Two hanging forks lean back against the bottom of a small forklift's carriage. This member takes their push and carries a rubber buffer for each. Depths run forward from the uprights' rear plane.

- It spans 590 mm between the carriage's side plates.
- The forks' rear faces are 42 mm forward, and the forks are centred 135 mm either side of the middle.
- Fixed parts of the mast reach 5 mm forward, and the carriage must rise past them.
- Each fork pushes back with 0.8 kN.
- A buffer hangs under the member behind each fork. It is 25 mm deep, 60 wide and 55 high, flush with the fork's rear face, with an M8 thread in its top. Its socket screw has a 13 mm head.
- Mud and wet; 120 a year.

The forks push at two points, 160 mm in from the ends, so the member is bent by 0.8 kN × 160 mm = 130 N m. A 25 x 40 x 3 tube in S355 carries that at about 55 MPa, which leaves plenty for jolts.

Its 25 mm depth matches the buffers, so with its front 42 mm forward it backs the forks in line with them. Its rear is then 17 mm forward, 12 mm clear of the fixed mast.

The buffers' screws go in from above. At each fork the upper wall has a 15 mm hole that passes the head, and the lower wall has a 9 mm hole that the head clamps on. The head thus lies inside the tube. The ends are sawn square, and a jig sets the holes 270 mm apart.

The 15 mm holes let in rain and mud from above, and the screws and buffers close the 9 mm holes below. With no other way out, water could fill the tube's whole 34 mm of inside height and rust it from within. So a 10 mm hole through the lower wall, midway between the buffers, drains it. It lies in the middle of the tube's depth, where the forks' push strains the wall least.

The part in build123d (millimetres):

```python
"""Heel rail. It lies along z from one end, with x forward and -y up; its centre line, x = 0, is 29.5 forward of the uprights' rear plane."""

import math
from build123d import *

SIDES = (-1, 1)
M8_HOLE = 9
SIDE_Y = 295
RAIL_LENGTH = 2 * SIDE_Y
HEEL_RAIL = (25, 40, 3)
FORK_Y = 135
BUFFER_WAY_D = 15
DRAIN_D = 10


def tube_section(size):
    """A cold-formed tube: its outside corners have twice the wall as radius."""
    w, h, wall = size
    with BuildSketch() as section:
        RectangleRounded(w, h, 2 * wall)
        RectangleRounded(w - 2 * wall, h - 2 * wall, wall, mode=Mode.SUBTRACT)
    return section.sketch


def sawn_tube(size, length, start=0, end=0):
    """A tube along z; start and end are the mitres of its cuts."""
    with BuildPart() as tube:
        with BuildSketch(Plane.XY.offset(-size[0])):
            add(tube_section(size))
        extrude(amount=length + 2 * size[0])
        for z, mitre, keep in ((0, start, Keep.TOP), (length, end, Keep.BOTTOM)):
            split(bisect_by=Plane((0, 0, z), z_dir=(-math.tan(math.radians(mitre)), 0, 1)), keep=keep)
    return tube.part


with BuildPart() as rail:
    add(sawn_tube(HEEL_RAIL, RAIL_LENGTH))
    with Locations(*[Location((0, -HEEL_RAIL[1] / 2, SIDE_Y + s * FORK_Y), (90, 0, 0)) for s in SIDES]):
        CounterBoreHole(M8_HOLE / 2, BUFFER_WAY_D / 2, 2 * HEEL_RAIL[2])
    with Locations(Location((0, HEEL_RAIL[1] / 2, SIDE_Y), (-90, 0, 0))):
        Hole(DRAIN_D / 2, 2 * HEEL_RAIL[2])  # drain, through the lower wall only

result = rail.part
```
